Needed 1,440,000 times a year, this piece insulates one flank of a stator tooth from its winding in a small servo motor, at up to 141 V and 114 °C. Take the motor axis as datum: the slot runs from 12.85 mm radius at the tooth's shoe to 16.3 mm at the yoke, and a 0.06 mm tape is later folded behind the piece on both of those sides. The stack is 27.3 mm long, and moulded ends 3.36 mm wide carry the piece beyond it; 1.5 mm of distance is wanted from wire to steel at each end, and the winding reaches 1.66 mm from the moulded ends' flank at the shoe and 2.54 mm at the yoke.

Copper room is scarce in so small a slot, so the insulation is polyester film, 0.25 mm thick, rather than a moulded wall. Film rated at 130 °C stands the winding's 114 °C.

It is formed hot into a channel. The web lies along the tooth, one leg covers the shoe and the other faces the yoke. Because the slot widens outward, the legs are unequal: 1.6 mm at the shoe and 2.45 mm at the yoke, each just short of the winding's edge so that the tape can close over it.

The channel is 3.27 mm wide, which leaves the tape its 0.06 mm on both sides and a little play at the yoke. Its length of 30.3 mm gives the 1.5 mm beyond each end of the stack. The bends have 0.25 mm radius inside.

The model, in CadQuery:

```python
"""Slot liner."""

import cadquery as cq

LAMINATION = 0.35
LAMINATIONS = 78
STACK = LAMINATION * LAMINATIONS
TOOTH_ROOT = 12.85
SLOT_BACK = 16.3
LINER_T = 0.25
LINER_LEGS = (1.6, 2.45)
LINER_PAST = 1.5
BOBBIN_PLAY = 0.06
TAPE_T = 0.06
LINER_IN, LINER_OUT, LINER_END = TOOTH_ROOT + TAPE_T, SLOT_BACK - TAPE_T - BOBBIN_PLAY, STACK / 2 + LINER_PAST

LINER_W = LINER_OUT - LINER_IN


def make_slot_liner():
    """A channel of film: its web lies on the tooth's flank, one leg on the shoe and the other under the yoke.

    x runs outward along the tooth from the shoe leg's back, 12.91 mm from the motor axis; y runs along the stack from its middle, and z from the flank into the slot.
    """
    inner, outer = LINER_LEGS
    return (
        cq.Workplane("XZ")
        .polyline([(0, inner), (0, 0), (LINER_W, 0), (LINER_W, outer), (LINER_W - LINER_T, outer),
                   (LINER_W - LINER_T, LINER_T), (LINER_T, LINER_T), (LINER_T, inner)])
        .close()
        .extrude(LINER_END, both=True)
        .edges("|Y").edges(">>Z[1]").fillet(LINER_T)
        .edges("|Y").edges("<Z").fillet(2 * LINER_T)
    )


result = make_slot_liner()
```
